- Connects a crank on the upper half of a prosthetic knee to a spring-loaded piston in the shin; one on each side of the knee.
- Pins: crank pin 4.00 mm, piston's cross pin 4.96 mm, 72 mm apart.
- The crank turns 140° at a radius of 22 round a bearing boss 27 across.
- Beside the boss, the gap between damper and knee head is 2.5 mm wide. Below them, where the magnet rides, the shin frame lies 1 mm further in than the damper's face.
- Pushing force at most about 50 N, at every step.
- A disc magnet, 5 × 2.5, rides 50 mm from the crank pin on the outer side only. Sensors nearby read its field.
- Greased at service; damp air.
- 1,200 a year.

Fifty newtons are little: a shank of 5 × 2 mm sees 5 MPa. What matters is the narrow gap, wear at the pins and the magnet's field. Phosphor bronze runs well on steel pins, doesn't rust and isn't magnetic.

At 2 mm thick the link has 0.25 of air on each side. The eyes have a radius of 4.5. At the crank they stay 22 − 4.5 − 13.5 = 4 mm off the bearing boss, so the link can be straight.

The holes are reamed to 4.04 and 5.00, a running fit of 0.04 on both pins. A third eye, at 50 mm, has a hole of 5.1 in which the magnet is glued. It is glued flush with the link's outer face and stands out 0.5 on the inner one. That is too much for the narrow gap, but the magnet always rides below it, and clears the shin frame by 0.25 + 1 − 0.5 = 0.75 mm. Both sides get the same piece, and the inner one's hole stays empty; a second version would save nothing.

The outline is cut by laser from sheet. All three holes are then drilled in one jig, which keeps their spacing equal on both sides.

The model, in build123d:

```python
"""Link."""

import math
from collections import namedtuple
from build123d import *

def tan(degrees):
    return math.tan(math.radians(degrees))


Cut = namedtuple("Cut", "kind d depth pitch", defaults=[0])
Bore = namedtuple("Bore", "name at along cuts")
POINT_ANGLE, REAM_STOCK = 140, 0.2


def reamed(d, depth):
    return [Cut("drill", round(d - REAM_STOCK, 1), depth + 0.6), Cut("ream", d, depth)]


FIT = 0.04
RING_LEAD = 30
CRANK_PIN = 4
LINK_L, LINK_T, LINK_W, LINK_EYE_R = 72, 2, 5, 4.5
LINK_MAGNET_D = 5
LINK_MAGNET_X = 50
CROSS_PIN_END = 5
LINK_HOLES = [Bore("crank pin", (0, 0, LINK_T), (0, 0, -1), reamed(CRANK_PIN + FIT, LINK_T + 1)), Bore("cross pin", (LINK_L, 0, LINK_T), (0, 0, -1), reamed(CROSS_PIN_END, LINK_T + 1)),
              Bore("magnet", (LINK_MAGNET_X, 0, LINK_T), (0, 0, -1), [Cut("drill", LINK_MAGNET_D + 0.1, LINK_T + 1)])]


def outline(points, radii=None):
    """A face through the points. A third number bends the way to its point into an arc, positive clockwise; radii rounds corners by their index."""
    with BuildSketch() as sketch:
        with BuildLine():
            for a, b in zip([points[-1], *points], points):
                RadiusArc(a[:2], b[:2], b[2]) if len(b) > 2 else Line(a[:2], b)
        make_face()
        for index, radius in (radii or {}).items():
            fillet(sketch.vertices().sort_by_distance((*points[index][:2], 0))[0], radius)
    return sketch.sketch


def backward(points):
    """The same line of points and arcs, run from its other end."""
    ends = [*points[1:], ()]
    return [(*p[:2], -q[2]) if len(q) > 2 else p[:2] for p, q in zip(points, ends)][::-1]


def turned(outside, inside=None):
    """The half section between two lines of (radius, height) that run the same way; without an inside it reaches the axis."""
    inside = inside or [(0, p[1]) for p in (outside[0], outside[-1]) if p[0]]
    return Plane.XZ * outline([*outside, *backward(inside)])


def drill(bores):
    """Sinks the bores into the piece that is being built."""
    for bore in bores:
        for cut in bore.cuts:
            r = cut.d / 2
            point = {"drill": POINT_ANGLE / 2, "lead": RING_LEAD}.get(cut.kind)
            shape = [(r, 0), (0, cut.depth)] if cut.kind == "sink" else [(r, 0), (r, cut.depth), *([(0, cut.depth + r / tan(point))] if point else [])]
            mouth = Plane(bore.at, z_dir=bore.along)
            revolve(mouth.location * turned(shape), Axis(bore.at, bore.along), mode=Mode.SUBTRACT)


def link_outline():
    with BuildSketch() as sketch:
        Rectangle(LINK_L, LINK_W, align=(Align.MIN, Align.CENTER))
        with Locations((0, 0), (LINK_MAGNET_X, 0), (LINK_L, 0)):
            Circle(LINK_EYE_R)
        fillet([v for v in sketch.vertices() if abs(abs(v.Y) - LINK_W / 2) < 0.01], LINK_EYE_R)
    return sketch.sketch


with BuildPart() as link:
    extrude(link_outline(), LINK_T)
    drill(LINK_HOLES)

result = link.part
```
